- Carries the bearings and stator of a small outer-rotor fan motor, and ties them to a plastic motor base moulded round its foot.
- Datum: foot end, z = 0.
- Two ball bearings 3 x 7 x 3, at z 0 to 3 and z 12 to 15. A spring pushes their outer rings toward each other with 2.4 N. Inner rings are 4.3 mm outside and must turn free.
- Plastic base: surrounds the foot up to z = 3.2 and must not slip or pull off.
- Circuit board, bore 8.8 mm, rests at z = 4.
- Stator stack, bore 8.65 mm, glued on from z 7.4 to 15.4; reaction torque 5 mN·m.
- The rotor's bush begins at z = 18.
- 50 °C air plus motor heat, for five years.
- 600,000 a year.

Both bearings and the stator take their centre from this piece, so it is machined: free-cutting brass C360, turned from bar.

The spring pushes the outer rings toward each other, so each seat ends in a shoulder on its inner side. The seats are 7.02 mm, a slip fit for bonding, because a press fit would squeeze the thin rings and take up their play. Between them the bore is 6.2 mm, which leaves a 0.41 mm shoulder and clears the 4.3 mm inner rings.

Outside, 8.6 mm fits the stack with 0.05 mm for glue. The foot is 10.4 mm and ends at z = 4 as a ledge for the board. A groove 1.1 mm wide and 0.4 mm deep in the foot fills with plastic and locks the tube lengthwise; only the plastic's shrinkage stops it turning.

The tube is 17 mm long, 1 mm short of the bush. The lower seat is bored from the other end, so the collet's accuracy sets how well the two seats line up.

CAD program (FreeCAD, mm):

```python
"""Bearing tube. Its foot end lies at z = 2 here, so each z is 2 mm more than in the brief."""

import FreeCAD as App
import Part
from FreeCAD import Vector

BEARING_D = 7
BEARING_W = 3
BEARING_Z = (2, 14)
SEAT_BORE, EDGE = BEARING_D + 0.02, 0.2  # the thin outer rings are bonded, and keep their play
TUBE_D, TUBE_BORE, TUBE_Z0, TUBE_Z1, FOOT_D, FOOT_Z1 = 8.6, 6.2, BEARING_Z[0], 19, 10.4, 6
KEY_D, KEY_Z, KEY_W = 9.6, 2.8, 1.1  # groove that the base is moulded into


def ring(outer_d, inner_d, z, height):
    return cylinder(outer_d, z, z + height).cut(cylinder(inner_d, z, z + height))


def cylinder(d, z0, z1):
    return Part.makeCylinder(d / 2, z1 - z0, Vector(0, 0, z0))


def rims(shape, z):
    circles = [e for e in shape.Edges if isinstance(e.Curve, Part.Circle)]
    return [e for e in circles if abs(e.Curve.Center.z - z) < 1e-6]


tube = (
    cylinder(FOOT_D, TUBE_Z0, FOOT_Z1)
    .fuse(cylinder(TUBE_D, TUBE_Z0, TUBE_Z1))
    .cut(ring(FOOT_D + 1, KEY_D, KEY_Z, KEY_W))
    .cut(cylinder(TUBE_BORE, TUBE_Z0 - 1, TUBE_Z1 + 1))
    .cut(cylinder(SEAT_BORE, TUBE_Z0 - 1, BEARING_Z[0] + BEARING_W))
    .cut(cylinder(SEAT_BORE, BEARING_Z[1], TUBE_Z1 + 1))
    .removeSplitter()
)
foot_rim = min(rims(tube, TUBE_Z0), key=lambda e: e.Curve.Radius)
tube = tube.makeChamfer(EDGE, [foot_rim] + rims(tube, TUBE_Z1))

result = tube
Part.show(result)
```
